Each time an air-driven centrifuge rotor coasts down, a pin with a conical end rises on its axis and rubs it to a stop, and this part takes the wear in place of the aluminium. It lives in a blind hole in the rotor's tip, 7.3 mm across and 7 mm deep from the tip face, with a 0.2 mm chamfer at the mouth; the pin needs a round edge 4 to 6 mm across, level with that face, and brings under 1 N mm of torque and a light upward thrust. It must stay put from 2 to 40 °C, yet the laboratory renews it once or twice a year with common tools and must not damage the hole; new rotors take 300 a year.

The part has to rub gently, hold itself, and still come out. PTFE runs dry against the pin and spares the rotor. A plain sleeve 7 mm long fills the hole, so the floor takes the thrust and the lower inner edge lies level with the tip.

The outside is 7.4 mm, a 0.1 mm press. PTFE shrinks about 0.5% from 20 to 2 °C, or 0.04 mm here, so 0.06 mm is left for a torque below 1 N mm. Creep will take some of that, which needs a test over months.

The 5 mm bore suits the pin and is also the core size of M6. A 6 mm tap run in against the floor jacks the sleeve out, clear of the hole's wall; whether it scuffs the floor is to be tested. A 20° taper over the last 0.6 mm starts it easily.

It is turned and reamed from rod in one chucking.

The part in CadQuery (millimetres):

```python
"""Bushing."""

from math import radians, tan
import cadquery as cq

SOCKET_D, SOCKET_DEPTH = 7.3, 7
BUSH_PRESS, BUSH_NOSE, BUSH_NOSE_ANGLE = 0.1, 0.6, 20  # 0.06 of the press is left at 2 C
BUSH_BORE = 5  # core size of M6: a tap run in against the socket's floor jacks a worn bushing out

r = (SOCKET_D + BUSH_PRESS) / 2
bushing = (
    cq.Workplane("XZ")
    .polyline([
        (BUSH_BORE / 2, 0),
        (r, 0),
        (r, SOCKET_DEPTH - BUSH_NOSE),
        (r - BUSH_NOSE * tan(radians(BUSH_NOSE_ANGLE)), SOCKET_DEPTH),
        (BUSH_BORE / 2, SOCKET_DEPTH),
    ])
    .close()
    .revolve(360, (0, 0, 0), (0, 1, 0))
)

result = bushing
```
